An oil gauge has a glass tube, 40 outside and 34 inside, standing in a metal tube of 42 mm bore. One kind of seal is wanted for three places in this stack. Heights count from the ledge at the bottom of the 42 mm bore:

- ledge, with a 36 mm opening, at 0; underside of a metal guide disc, 41.6 across, at 2.4
- top of the disc at 5.4; lower end of the glass at 7.8
- upper end of the glass at 95.0; face of the screwed head, with a 34 mm opening, at 97.4

A float's indicator, 28 mm in diameter, moves up and down inside the glass and must not rub. The gauge holds mineral oil at up to 90 °C, between -36 and +30 kPa, and stands outdoors down to -20 °C. 900 seals a year.

All three gaps are 2.4 mm, so one flat ring can serve them. It is NBR, for the oil, and die-cut from 3 mm sheet. Each gap then squeezes it by 20%, and the glass is held between rubber at both ends and touches no metal there.

The outside is 41.6 mm, which drops into the 42 mm bore and centres itself. The bore is 34 mm, the same as the glass, so the ring covers the whole 3 mm width of the ground end.

Squeezed rubber has to go somewhere. Once the ring fills the 42 mm bore, it spreads inward to a bore of about 32 mm. The 28 mm indicator still passes with some 2 mm on each side.

The model, in OpenSCAD:

```openscad
// Glass seal.

$fn = 96;

GLASS_BORE = 34;
GLASS_SEAT_D = 42;
GLASS_SEAL_T = 3;
GUIDE_D = GLASS_SEAT_D - 0.4;

outside = GUIDE_D;
bore = GLASS_BORE;
thickness = GLASS_SEAL_T;
eps = 0.01;

difference() {
    cylinder(d = outside, h = thickness, center = true);
    cylinder(d = bore, h = thickness + 2 * eps, center = true);
}
```
